Two 6002 ball bearings carry the shaft of a drone's lift motor. I need the piece that keeps their inner rings apart.

The facing sides of the bearings are 25 mm apart. The shaft is 15.01 mm thick there and turns with this piece at up to 3,080 rpm. The inner rings' faces reach out to 20.4 mm diameter; beyond that are the seals, which must not be touched. An aluminium spacer of 29 mm bore does the same job between the outer rings, and the two lengths must match closely, cold and about 50 °C warmer, or the bearings bind or rattle. An M6 screw in the shaft's end clamps the stack with about 6 kN. The bearings are sealed, so it stays dry. 80,000 a year.

The length is the only size that needs care, so I start from plain tube: 18 mm outside and 15.6 mm inside. The bore clears the shaft by 0.3 mm all round, and the outside stays 1.2 mm within the edge of the inner ring's face.

The wall of 1.2 mm gives 63 mm² of section. Under 6 kN it carries 95 MPa, about a third of what 6061-T6 yields at.

Aluminium is chosen to follow the outer spacer. Over 25 mm and 50 °C, a steel one would end up 25 × 50 × 0.000011 = 0.014 mm shorter than its aluminium partner, which is enough to upset the bearings.

The clamp shortens this spacer by 95 / 69,000 × 25 = 0.034 mm, and the outer one carries none of that force. At 25 mm it would therefore end up too short by more than twice the 0.014 mm above, and the bearings might bind. So I make it 25.034 mm long, against 25 mm for the outer spacer, and the clamp brings it down to the same 25 mm.

Blanks are sawn 0.7 mm over length and ground together with the outer spacers, whose seats on the grinder's plate stand 0.034 mm higher, so that each pair keeps this difference whatever the grinder's setting. Tumbling takes off the burrs.

CAD program (build123d, mm):

```python
"""Inner spacer."""

import math
from build123d import *

BEARING_Z = (26, 60)
BEARING_D = 32
BEARING_W = 9


def sin(degrees):
    return math.sin(math.radians(degrees))


def tan(degrees):
    return math.tan(math.radians(degrees))


def outline(plane, corners):
    """A sketch through corners (x, y) or (x, y, radius)."""
    runs = []
    for before, corner, after in zip(corners[-1:] + corners[:-1], corners, corners[1:] + corners[:1]):
        here = Vector(corner[:2])
        if len(corner) < 3 or not corner[2]:
            runs.append([here])
            continue
        back, on = (Vector(before[:2]) - here).normalized(), (Vector(after[:2]) - here).normalized()
        half = back.get_angle(on) / 2
        reach = corner[2] / tan(half)
        runs.append([here + back * reach, here + (back + on).normalized() * (corner[2] / sin(half) - corner[2]), here + on * reach])
    edges = []
    for run, following in zip(runs, runs[1:] + runs[:1]):
        if len(run) == 3:
            edges.append(Edge.make_three_point_arc(*run))
        if (following[0] - run[-1]).length > 1e-6:
            edges.append(Edge.make_line(run[-1], following[0]))
    return plane * Face(Wire(edges))


def box(x0, x1, y0, y1, r=0):
    return [(x0, y0, r), (x1, y0, r), (x1, y1, r), (x0, y1, r)]


def revolved(profile):
    with BuildPart() as piece:
        revolve(outline(Plane.XZ, profile), Axis.Z)
    return piece.part


def ring(outside, bore, height):
    return revolved(box(bore / 2, outside / 2, 0, height))


SPACERS, SPACER_L = {"Inner": (18, 1.2), "Outer": (BEARING_D - 0.1, 1.45)}, BEARING_Z[1] - BEARING_Z[0] - BEARING_W
CLAMP_SQUEEZE = 0.034  # the clamp's 6 kN shortens the inner spacer by this, and leaves the outer one alone
rings = "Inner"

d, wall = SPACERS[rings]

result = ring(d, d - 2 * wall, SPACER_L + CLAMP_SQUEEZE)
```
